- Holds the two nose bearings of a milling spindle in its aluminium housing, and shields them from the motor behind.
- Datum: the face on which the front cover seats; sizes count toward the motor.
- Housing: recess 68.7 mm across with its floor at 4 mm, then a 54.000 ±0.004 mm bore. Six M3 threads on a 60 mm circle.
- Inside, a stack of 47 mm outer rings runs from 2 to 37.5 mm. The last bearing may be backed only outside 42 mm diameter.
- Turning shaft collar: 29.5 mm across, 37.5 to 41.5 mm. The winding begins at 42.5 mm.
- Loads: 289 N radial, 200 N thrust.
- Splashes at the front; housing and bearings warm by about 40 K.
- Must come out for bearing changes, with the housing warmed.
- 200 a year.

Aluminium alone would loosen its grip: a 47 mm seat grows 47 × 11.5e-6 × 40 = 0.022 mm more than the bearings. Stainless steel 303 cuts that to about 0.016 mm and stands the splashes. The piece is turned, and the bearing bore and outside are ground in one chucking so that they share an axis.

The outside is 54.015 mm, a light press that a warmed housing releases. This closes the 47.012 mm bore by about 0.007 mm, to 47.005 mm. At 37.5 mm a 42 mm shoulder backs the last outer ring, with a 2 mm wide relief groove for the grinding wheel.

Beyond it a lip closes to 30.5 mm, 0.5 mm clear of the collar, and roofs the bearings. The carrier ends at 40.5 mm, 2 mm short of the winding.

A 68 mm flange, 4 mm thick, carries thrust toward the motor to the recess floor. It has six 3.4 mm screw holes and two M4 jacking holes between them.

The model, in build123d:

```python
"""Front carrier."""

from build123d import *

CLEARANCE = {3: 3.4, 4: 4.5, 5: 5.5}
FRONT_CIRCLE, FRONT_SCREWS = 60, 6
FRONT_BEARING = (25, 47, 12, 0.6, 6.38, 15)  # 7005
FRONT_BORE, FRONT_OD, FRONT_W = FRONT_BEARING[:3]
RELIEF = 0.5
RELIEF_W = 2
COVER_D, COVER_PROUD = 68.5, 1.5
COVER_T = 6
COVER_SPIGOT = 2
CARRIER_D, FLANGE_T, SHOULDER_D, JACK_D = 54, 4, 42, 4
LIP_BORE, LIP_T, LIP_GAP = 30.5, 3, 1  # the lip roofs the bearings against the motor chamber
MAZE_H = 6.5
SPACER_H = 5
CARRIER_SPIGOT, CARRIER_BORE = CARRIER_D + 0.015, FRONT_OD + 0.012  # tight in its honed seat, which closes the bore by 0.007
CARRIER_Z = COVER_T - COVER_PROUD
MAZE_Z = CARRIER_Z + COVER_SPIGOT
SPACER_Z = MAZE_Z + MAZE_H + FRONT_W
COLLAR_Z = SPACER_Z + SPACER_H + FRONT_W
CARRIER_SEAT = COLLAR_Z - CARRIER_Z
CARRIER_H = CARRIER_SEAT + LIP_T


def groove(land, root, middle, width):
    return [(land, middle - width / 2), (root, middle - width / 2), (root, middle + width / 2), (land, middle + width / 2)]


FRONT_CARRIER = [
    (CARRIER_BORE, 0, 0.5), (COVER_D - 0.5, 0, 0.3), (COVER_D - 0.5, FLANGE_T, 0.5), (CARRIER_SPIGOT, FLANGE_T),
    (CARRIER_SPIGOT, CARRIER_H, 1), (LIP_BORE, CARRIER_H, 0.3), (LIP_BORE, CARRIER_SEAT + LIP_GAP), (SHOULDER_D, CARRIER_SEAT + LIP_GAP),
    (SHOULDER_D, CARRIER_SEAT), (CARRIER_BORE, CARRIER_SEAT)]


def chamfered(section):
    """A section's points, with each chamfered corner as two."""
    points = []
    for before, (d, z, *edge), after in zip(section[-1:] + section, section, section[1:] + section[:1]):
        if not edge:
            points.append((d, z))
            continue
        for near in (before, after):
            way = Vector((near[0] - d) / 2, near[1] - z).normalized() * edge[0]
            points.append((d + 2 * way.X, z + way.Y))
    return points


def turned(section):
    with BuildPart() as piece:
        with BuildSketch(Plane.XZ):
            Polygon(*[(d / 2, z) for d, z in chamfered(section)], align=None)
        revolve(axis=Axis.Z)
    return piece.part


with BuildPart() as carrier:
    add(turned(FRONT_CARRIER))
    add(turned(groove(SHOULDER_D, FRONT_OD + RELIEF, CARRIER_SEAT - RELIEF_W / 2, RELIEF_W)), mode=Mode.SUBTRACT)
    with PolarLocations(FRONT_CIRCLE / 2, FRONT_SCREWS):
        Hole(CLEARANCE[3] / 2)
    with PolarLocations(FRONT_CIRCLE / 2, 2, 90):  # tapped jacking holes
        Hole(JACK_D / 2)

result = carrier.part
```
